A rebound hardness tester throws this body at the work at 1.82 m/s, and its magnet's pulse in a coil gives the speed; 3,000 a year are needed, running dry in metal dust at 0 to 40 °C. With its carbide ball (2.78 mm), magnet (4 x 5 mm) and tail plug (spigot 4.15 x 4 mm, flange 4.8 mm), 1.3 g together, it must weigh 7.25 ± 0.05 g. It slides in a 6.5 mm bore and rests on the rear face of a nose with a 3.1 mm bore 56.7 mm long, from whose tip the ball stands out 1.8 mm; behind that face, the magnet's front must be at 12.9 mm at contact, and the bore widens to 7.6 mm at 30.1 mm, where a ring (5.4 mm inside) that pushes the body with up to 1.2 N stops, 8 mm before the blow.

The ring's stop gives the head's length: 30.1 – 8 – 1.8 = 20.3 mm. I turn head and stem in one piece from 304 stainless, which is austenitic and so doesn't short-circuit the magnet.

The head is 6.44 mm across, 0.03 mm clear a side. Four flats, 5.55 mm across, let air past. The lands between them run unbroken from end to end, so no edge can catch the step in the bore. The stem, 2.6 mm thick and 56.2 mm long, is slimmer than the ball and clears the nose by 0.25 mm a side. Its tip has a 90° cup, in which the ball centres itself for brazing.

A pocket, 4.2 mm wide and 9.2 mm deep, takes magnet and plug from the rear. Its floor is 11.1 mm behind the head's front, so at contact the magnet's pole stands at 11.1 + 1.8 = 12.9 mm. The steel comes to 750.8 mm³ x 7.93 g/cm³ = 5.95 g, which is what the target leaves: 7.25 – 1.3 = 5.95 g. This sets the flats: at 5.6 mm across, they would leave 0.05 g more steel. The finished body would then weigh 7.30 g, the very top of its band, and about half of them would be too heavy. Every finished body is weighed, and the first ones set the flats finely: 0.01 mm across is worth 0.01 g.

The model, in FreeCAD:

```python
"""Impact body. Its lands run unbroken from end to end, so that no edge meets the step in the bore."""

import FreeCAD as App
import Part
from FreeCAD import Vector

EDGE = 0.3
BODY_D, BODY_L, BODY_FLATS = 6.44, 20.3, 5.55  # the flats set the weight
STEM_D, STEM_L, CUP_D = 2.6, 56.2, 2.2
MAGNET_L = 5
POCKET_D = 4.2
PLUG_L = 4
POCKET_L = PLUG_L + MAGNET_L + 0.2


def barrel(d, z0, z1):
    return Part.makeCylinder(d / 2, z1 - z0, Vector(0, 0, z0))


def rims(shape, d, *heights):
    """The round edges of that diameter at those heights."""
    return [e for e in shape.Edges if isinstance(e.Curve, Part.Circle)
            and abs(2 * e.Curve.Radius - d) < 1e-3
            and any(abs(e.Curve.Center.z - z) < 1e-3 for z in heights)]


body = barrel(BODY_D, 0, BODY_L)
body = body.makeChamfer(EDGE / 2, rims(body, BODY_D, 0, BODY_L))
body = body.common(Part.makeBox(BODY_FLATS, BODY_FLATS, BODY_L,
                                Vector(-BODY_FLATS / 2, -BODY_FLATS / 2, 0)))  # four flats let the air pass
body = body.fuse(barrel(STEM_D, -STEM_L, 0)).removeSplitter()
body = body.cut(Part.makeCone(CUP_D / 2, 0, CUP_D / 2, Vector(0, 0, -STEM_L)))  # seat of the ball
body = body.cut(barrel(POCKET_D, BODY_L - POCKET_L, BODY_L))

result = body
Part.show(result)
```
